The folding arms of a spraying drone turn on pins, eight to an aircraft, 1,200 a year. Each pin passes through 6 mm reamed holes in a fork 38 mm wide overall, whose ears are 6 or 8 mm thick, and in the tongue between them; it must stay still in the first ear, let the tongue turn by hand, and not work out. The worst joint puts 7.2 kN across the pin, shared by two shear planes, in fertiliser mist and grit.

Half of 7.2 kN on a 5.96 mm shank is 129 MPa of shear. Hardened 420 stainless bears that easily, and resists both the grit and the mist. The pin is turned, hardened to 45 HRC, ground and passivated.

Under a 10 mm head, the first 5 mm is ground to 6.03 mm. This presses into the first ear, and is short enough for the thinner, 6 mm one. It stops the pin turning, so the ear is spared; the tongue rubs on the hard shank, and its softer aluminium hole is what wears. The rest is 5.96 mm, 0.04 mm under the holes, which lets the tongue turn freely with little slop.

Beyond the fork a 5 mm groove takes a retaining clip. It starts 38.1 mm below the head, so the clip sits just clear of the far ear. The groove lies outside both shear planes and doesn't weaken them. The tip is chamfered 0.5 mm to find the holes.

CAD program (build123d, mm):

```python
"""Hinge pin. The seat under its head is pressed into the first eye, and keeps it from turning."""

from build123d import *

PIN_D, PIN_PLAY, PIN_HEAD_D, PIN_HEAD_H = 6, 0.04, 10, 2
CLIP_GROOVE, CLIP_T, PIN_END, PIN_SEAT_D, PIN_SEAT_L = 5, 0.7, 2.5, 6.03, 5
HINGE_W = 38


def lathe(profile):
    """A solid of revolution about z through (radius, z) corners."""
    with BuildPart() as part:
        with BuildSketch(Plane.XZ):
            Polygon(*profile, align=None)
        revolve(axis=Axis.Z)
    return part.part


PIN_GROOVE_Z = -HINGE_W - 0.1
PIN_L = -PIN_GROOVE_Z + CLIP_T + 0.05 + PIN_END
PIN_R, PIN_GROOVE = (PIN_D - PIN_PLAY) / 2, (PIN_GROOVE_Z - CLIP_T - 0.05, PIN_GROOVE_Z)  # groove for a DIN 6799 clip
PIN_SEAT = [(PIN_R, -PIN_SEAT_L - 0.3), (PIN_SEAT_D / 2, -PIN_SEAT_L), (PIN_SEAT_D / 2, 0), (PIN_HEAD_D / 2, 0)]

head, (low, high) = PIN_HEAD_D / 2, PIN_GROOVE
groove = [(PIN_R, low), (CLIP_GROOVE / 2, low), (CLIP_GROOVE / 2, high), (PIN_R, high)]

result = lathe([(0, -PIN_L), (PIN_R - 0.5, -PIN_L), (PIN_R, 0.5 - PIN_L), *groove, *PIN_SEAT, (head, PIN_HEAD_H - 0.5), (head - 0.5, PIN_HEAD_H), (0, PIN_HEAD_H)])
```
